This piece holds the two bearings of a wheel axle on a 6 mm end plate. Take the plate's outer face as zero. The plate has a recess 38 mm across and 3 mm deep, and four 6.6 mm holes on a 52 mm circle. Two sealed bearings, 15 × 32 × 9 mm, with a 12 mm spacer between them, are already pressed on the axle and fill the length from -3 to 27 mm. A 25 mm collar turns with the axle from 27 mm outward, and a pulley begins at 40 mm. Below the axle a bracket leaves 33 mm of radius. The wheel loads the axle with 200 N, 35.5 mm inboard of the inner bearing's middle; a belt pulls with up to 500 N, 44.5 mm outside the outer one's. Sandy outdoor use, 2,000 a year.

The bearings must share one axis, so the housing is turned from 6061 bar, with its spigot and 32 mm bore cut in one chucking. The 37.95 mm spigot centres it in the plate's recess. The bore slides over the bearings, so no fitting force passes through the balls.

A lip at the outer end stops the outer ring, and the recess's floor stops the inner bearing. Together they leave 0.2 mm of end play. The lip's 27 mm bore clears the turning collar by 1 mm all round.

A bearing carries at most 500 × 65.5 / 21 + 200 × 35.5 / 21, about 1,900 N, if both loads add up. Over 32 × 9 mm of seat that is 6.6 MPa, so a 4 mm wall is enough. The 64 mm flange just passes the bracket. It is 10 mm thick, to give four M6 threads their length, and the screws come from the plate's other side.

The model, in build123d:

```python
"""Bearing housing. Its spigot centres it in the end plate, which shuts the two 6002 bearings in"""

from math import sqrt
from build123d import *

PLATE_T = 6
SLIP = 0.05
WHEEL_BEARING = (15, 32, 9)
PILOT_D = 38
PILOT_DEPTH = 3
SPACER_L = 12
END_PLAY = 0.2
BEARING_FROM = PLATE_T - PILOT_DEPTH
BEARING_TO = BEARING_FROM + 2 * WHEEL_BEARING[2] + SPACER_L
HOUSING_D, HOUSING_L, HOUSING_LIP, HOUSING_FLANGE, HOUSING_FLANGE_T, HOUSING_PCD = 40, 30, 27, 64, 10, 52
SIDES = (-1, 1)


def turned(*points):
    """Half of the section of a round piece, from (diameter, z) corners."""
    with BuildSketch(Plane.XZ) as half:
        Polygon(*[(d / 2, z) for d, z in points], align=None)
    return half.sketch


def grid(across, along):
    return [(i * across / 2, j * along / 2) for i in SIDES for j in SIDES]


def bolt_circle(diameter):
    return grid(diameter / sqrt(2), diameter / sqrt(2))


seat, spigot, floor = WHEEL_BEARING[1], 0.2 - PILOT_DEPTH, BEARING_TO - PLATE_T + END_PLAY
with BuildPart() as housing:
    revolve(turned((seat + 1, spigot), (PILOT_D - SLIP - 1, spigot), (PILOT_D - SLIP, spigot + 0.5), (PILOT_D - SLIP, 0), (HOUSING_FLANGE, 0), (HOUSING_FLANGE, HOUSING_FLANGE_T), (HOUSING_D, HOUSING_FLANGE_T),
                   (HOUSING_D, HOUSING_L - 1), (HOUSING_D - 2, HOUSING_L), (HOUSING_LIP, HOUSING_L), (HOUSING_LIP, floor), (seat, floor), (seat, spigot + 0.5)))
    with Locations(*bolt_circle(HOUSING_PCD)):
        Hole(3)  # M6

result = housing.part
```
